- Floor of two parcel lockers that stand end to end in a delivery vehicle, with a divider at the middle.
- x runs lengthwise from the middle, y across from the centre line, z up from the road.
- It rests on cross tubes with tops at z 570 (x 0 and ±400) and z 674 (x ±578, ±660 and ±970). The wheels lie under the high parts.
- Side walls at y ±455 and end walls at x ±985; sealant closes the edges.
- M8 bolts that hold the body to the chassis pass through at x ±400, y ±350 and at x ±970, y ±190. The body must shift 2.5 mm each way on them before they are tightened.
- Two 5 mm release wires pass at x ±42, y -430.
- Load: 35 kg in each locker, at worst all on its low part, and three times that over potholes.
- Wet crates, spilt milk; 120 a year.

A floor in three pieces would have a seam at each step, where spilt milk runs. So this is one 2 mm sheet of aluminium 5052, laser-cut and folded four times by 37.8°, to drop 104 mm between the wheels. It is left bare.

The longest span is 400 mm, in the low part. With 35 kg spread over it, 343 N × 400 mm / 8 over 605 mm³ is 28 MPa, or 85 at 3 g, against about 160. Its middle will dip by up to 7 mm under that load, or 20 at 3 g, which parcels don't mind. Free edges would dip as far, tear the 1 mm of sealant at the side walls and let milk through. So flanges are folded down from the side edges, to 15 mm below the sheet: on each side two of 360 mm in the 400 mm spans and two of 270 mm in the 310 mm spans. They end 5 mm short of the tubes, and are bonded to the side walls across the 1 mm gap with elastic polyurethane adhesive. Even if the two flanges of a 400 mm span took the whole load at 3 g, 515 N on 360 × 11 mm of each is 0.13 MPa. With a shear modulus of about 0.5 MPa, the adhesive then gives by 0.3 mm. Sealant fills the groove over each bend, and the 2 mm slots that free the bend's ends.

The slopes begin 9 mm beyond the edges of the outer low tubes, so the sheet lies flat on each tube that carries it. It is 908 mm wide, which leaves 1 mm on each side for sealant. The eight bolt holes are 13 mm for M8, which gives the 2.5 mm of shift. Two 10 mm holes take grommets for the release wires.

The model, in FreeCAD:

```python
"""Floor. Sealant fills the 1 mm on each side, and the flanges are bonded to the side walls."""

import math

import FreeCAD as App
import Part
from FreeCAD import Vector

Z = Vector(0, 0, 1)
BOTH = (1, -1)
SIDE_Y = 490
WALL = 3
STEP_X = (432, 566)  # the side walls' lower edge climbs between these; the floor's slopes lie 8 mm nearer the middle


def outline(*corners):
    """A face through corners (x, y, z), or (x, y, z, radius) where they are rounded."""
    points = [Vector(*c[:3]) for c in corners]
    bends = []
    for k, (p, corner) in enumerate(zip(points, corners)):
        if len(corner) == 3:
            bends.append((p, None, p))
            continue
        radius = corner[3]
        a = (points[k - 1] - p).normalize()
        b = (points[(k + 1) % len(points)] - p).normalize()
        half = a.getAngle(b) / 2
        reach = radius / math.tan(half)
        middle = p + (a + b).normalize() * (radius / math.sin(half) - radius)
        bends.append((p + a * reach, middle, p + b * reach))
    edges = []
    for k, (start, middle, end) in enumerate(bends):
        edges.append(Part.LineSegment(bends[k - 1][2], start).toShape())
        if middle is not None:
            edges.append(Part.Arc(start, middle, end).toShape())
    return Part.Face(Part.Wire(edges))


def drill(shape, d, starts, way, depth):
    """Holes of one size, each from its start along way."""
    return shape.cut([Part.makeCylinder(d / 2, depth, start, way) for start in starts])


CLEARANCE = {3: 3.4, 4: 4.5, 5: 5.5, 6: 6.6, 8: 9, 10: 11, 12: 13}
WIDE = 12  # the M8 bolts get holes of M12 clearance, so that the body can shift on them
GROMMET_HOLE = 10


def four(x, y, z):
    return [Vector(a * x, b * y, z) for a in BOTH for b in BOTH]


RAIL_Y = 190
RAIL_Z = 510
RAIL_TOP = RAIL_Z + 30
FRAME_Y = SIDE_Y - WALL  # inner face of the vehicle's outer panels
CRADLE_X = 400
POST_X = 970
DECK_Z = 659
BODY_BOLT_Y = 350
PLATE_Y = FRAME_Y - 32
SHEET = 2
BEND = 4  # inner radius of the bends
FLOOR_Z = RAIL_TOP + 15
BULKHEAD_X = POST_X + 15
RELEASE_LEAD = (42, -430)
FLANGE, FLANGES = 15, ((20, 380), (680, 950))  # reach below the sheet; ends in x, 5 mm short of the tubes, in the low and the high part
FLOOR_BOLTS = four(CRADLE_X, BODY_BOLT_Y, FLOOR_Z + 15 + SHEET)
BODY_BOLTS = FLOOR_BOLTS + four(POST_X, RAIL_Y, DECK_Z + 15 + SHEET)  # under thick washers; the body floats 2.5 mm each way, and is lined up before they are tightened

low, high = FLOOR_Z + 15, DECK_Z + 15
edge, root = PLATE_Y - 1, PLATE_Y - 9  # the flanges' bends lie between these

# folded sheet, drawn at its -y edge
foot, head = STEP_X[0] - 8, STEP_X[1] - 8
shift = SHEET * math.tan(math.atan2(high - low, head - foot) / 2)  # from the lower to the upper corners of the bends
under = [(foot, low, BEND + SHEET), (head, high, BEND)]
over = [(foot - shift, low + SHEET, BEND), (head - shift, high + SHEET, BEND + SHEET)]
section = outline(
    (-BULKHEAD_X, -edge, high),
    *[(-x, -edge, z, r) for x, z, r in under[::-1]],
    *[(x, -edge, z, r) for x, z, r in under],
    (BULKHEAD_X, -edge, high),
    (BULKHEAD_X, -edge, high + SHEET),
    *[(x, -edge, z, r) for x, z, r in over[::-1]],
    *[(-x, -edge, z, r) for x, z, r in over],
    (-BULKHEAD_X, -edge, high + SHEET),
)
part = section.extrude(Vector(0, 2 * edge, 0))

strips, flanges = [], []
for (near, far), z in zip(FLANGES, (low, high)):
    for start in (near, -far):
        for s in BOTH:
            # leaves a slot at each end of the bend
            strips.append(Part.makeBox(
                far - near + 2 * SHEET, edge + 1 - root, SHEET + 2,
                Vector(start - SHEET, root if s > 0 else -edge - 1, z - 1)))
            flange = outline(
                (start, s * edge, z - FLANGE),
                (start, s * edge, z + SHEET, BEND + SHEET),
                (start, s * root, z + SHEET),
                (start, s * root, z),
                (start, s * (edge - SHEET), z, BEND),
                (start, s * (edge - SHEET), z - FLANGE),
            )
            flanges.append(flange.extrude(Vector(far - near, 0, 0)))
part = part.cut(strips).multiFuse(flanges).removeSplitter()

part = drill(part, CLEARANCE[WIDE], BODY_BOLTS, -Z, SHEET)
part = drill(part, GROMMET_HOLE, [Vector(s * RELEASE_LEAD[0], RELEASE_LEAD[1], low) for s in BOTH], Z, SHEET)

result = part
Part.show(result)
```
